- Rear shell of a removable battery pack, slid into a steel bay from the front. 6,000 a year.
- Datum: x from the pack's middle, h up from the bay's shelf, f forward from the bay's back sheet.
- Bay: 62.7 wide between guides, 141 high. Foam presses on the pack's top near the back.
- Contents: a banded cell stack, 0.85 kg, 54.6 wide, from f 2 to f 67.1. Its end plates' lower edges are at h 4.5. The first soft pouch starts at f 5.3, h 5, and nothing may press on it.
- On top of the stack lies a circuit board 53 wide, upper face at h 129.
- Front: a lid of 62 × 140, corners 4.5, lower edge at h 0.5, joined for good between f 67.1 and 67.5. Its locating tongue enters 4 mm deep, 2.2 mm inside the outline.
- Shock 30 g: 250 N from the stack.

A closed shell with ribs, at 6,000 a year, suits moulding; PC-ABS V0 is tough and flame retardant. Walls are 2 mm, with 1° draft from the rim to the back. At the back the inside is still 55.7 mm wide, enough for the stack.

Draft would let the pack tilt on the shelf. Two runners without draft, at x ±12, stand it level, and their ramped noses ease it in.

Inside, four ramps lift the rear plate to its seat with 0.1 mm to spare. They slope away to the wall, clear of the first pouch. Two ribs hold the circuit board down at its edges. They grow toward the back, so the gap closes from 0.7 mm to under 0.1 mm as the stack slides home.

The rim, at f 67.1, carries a ridge 0.4 mm high, which melts in the ultrasonic weld.

CAD program (CadQuery, mm):

```python
"""Pack case. Origin in the middle of the pack's back, y up, z forward: the brief's h is y + 70.5, its f is z."""

import math

import cadquery as cq

SIDES = (-1, 1)
PCB = 1.6
PACK_W = 62
PACK_H = 140
PACK_R = 4.5
WALL = 2
DRAFT = 1
RIB_DRAFT = 0.6
FIT = 0.2
MELT = 0.4
RIB = 1.1
RIB_PITCH = 13
INSIDE_R = 1
RUNNER_X, RUNNER_H = 12, 0.5
CELLS = 8
CELL_W = 53
CELL_L = 117
CELL_T = 6
CELL_Y = -65.5
PAD_GAP = 1.5
PLATE = (54, 119, 1.5)
BAND_T = 0.3
CELL_PITCH, STACK_Z = CELL_T + PAD_GAP, WALL + BAND_T + PLATE[2]
PAD_Z = [STACK_Z + PAD_GAP / 2 + k * CELL_PITCH for k in range(CELLS + 1)]
STACK_TOP = PAD_Z[-1] + PAD_GAP / 2
BAND_TOP = STACK_TOP + PLATE[2] + BAND_T
CASE_D = BAND_TOP + MELT
CARRIER_Y = CELL_Y + CELL_L + 1.5
DECK = 1.5
RAIL_H = 2.4
TAB_BOARD_Y = CARRIER_Y + DECK + RAIL_H


def drafted(z, depth, inset, draft=DRAFT, end_r=0):
    """The pack's outline, set in by inset and drawn from level z with draft; end_r rounds its far end."""
    outline = (
        cq.Sketch()
        .rect(PACK_W - 2 * inset, PACK_H - 2 * inset)
        .vertices()
        .fillet(max(PACK_R - inset, 2))
    )
    body = cq.Workplane("XY", origin=(0, 0, z)).placeSketch(outline).extrude(depth, taper=draft)
    if end_r:
        body = body.faces(">Z" if depth > 0 else "<Z").edges().fillet(end_r)
    return body


def case_outside():
    body = drafted(CASE_D - MELT, MELT - CASE_D, 0, end_r=WALL + INSIDE_R)
    # Two runners without draft stand the pack level; their noses are ramped
    low = -PACK_H / 2 - RUNNER_H
    for s in SIDES:
        runner = (
            cq.Workplane("YZ", origin=(s * RUNNER_X, 0, 0))
            .polyline([(low + WALL, PACK_R), (low + WALL, CASE_D - MELT), (low, CASE_D - MELT), (low, 2 * PACK_R)])
            .close()
            .extrude(RIB / 2, both=True)
        )
        body = body.union(runner)
    return body


cavity = drafted(CASE_D, WALL - CASE_D, WALL, end_r=INSIDE_R)

# The banded stack slides in under two ribs over its tab board
rib_top = STACK_TOP - 3
rib_spread = 2 * (rib_top - WALL) * math.tan(math.radians(RIB_DRAFT))
ribs = (
    cq.Workplane("XY", origin=(0, TAB_BOARD_Y + PCB + 1.25, WALL))
    .rarray(CELL_W + 2, 1, 2, 1)
    .rect(6 + rib_spread, RIB + rib_spread)
    .extrude(rib_top - WALL, taper=RIB_DRAFT)
)
cavity = cavity.cut(ribs)

# Its rear plate rides up four ramps, which end short of the first pouch
seat, wall = CARRIER_Y - PLATE[1] - FIT / 2, WALL - PACK_H / 2
for k in range(4):
    ramp = (
        cq.Workplane("YZ", origin=((k - 1.5) * RIB_PITCH, 0, 0))
        .polyline([(wall, WALL), (seat, WALL), (seat, STACK_Z), (wall, STACK_Z + 2 * PAD_GAP)])
        .close()
        .extrude(RIB / 2, both=True)
    )
    cavity = cavity.cut(ramp)

case = case_outside().cut(cavity)

# Ridge for the ultrasonic weld; the lid is drawn standing on it, before it melts
ridge = drafted(CASE_D - MELT, MELT, WALL / 2 - MELT, 30).cut(
    drafted(CASE_D - MELT, MELT, WALL / 2 + MELT, -30)
)
case = case.union(ridge)

result = case
```
